The shoulder of our rolled ball screw is too narrow to press on a bearing directly. Please design the ring that goes between them.

Take the bearing's front face as zero. The screw's journal is 8 mm in diameter, and its shoulder stands at 4 mm. That shoulder is 10 mm across, but the ball groove runs out through it and leaves only about 14 mm² of face. The bearing's inner ring is 12.5 mm outside, with a seal directly around it. The fixed housing has a 13 mm hole around your part. It turns with the screw at up to 3,000 rpm, is clamped by a nut at the far side of the bearings, and passes on 1,360 N of thrust. It runs in grease. One per cylinder, 800 a year.

The thrust arrives on 14 mm², which is 1,360 / 14 = 97 MPa before the clamping force is added. That calls for steel, so the ring is turned from 11SMnPb30 and blackened.

The neighbours set the length at 4 mm. I choose 12 mm for the outside: 0.25 mm inside the edge of the inner ring, so it stays off the seal, and 0.5 mm clear of the housing all round. The face on the bearing is then π/4 x (12² - 8.1²) = 62 mm², and the thrust falls to 22 MPa there.

The bore is 8.1 mm, loose on the journal, so the end faces alone decide how the ring sits. They must be flat and parallel, or clamping would tilt the bearing.

The part in CadQuery (millimetres):

```python
"""Collar."""

import cadquery as cq

BLOCK_LENGTH = 20
SPIGOT_LENGTH = 8
BEARING_WIDTH = 7
BEARING_START = 10
COLLAR_D, SPACER_BORE = 12, 8.1
BEARING_END = BEARING_START + 2 * BEARING_WIDTH
TRACK_X = BLOCK_LENGTH + SPIGOT_LENGTH
outside = COLLAR_D
bore = SPACER_BORE
length = TRACK_X - BEARING_END

result = cq.Workplane("XY").circle(outside / 2).circle(bore / 2).extrude(length)
```
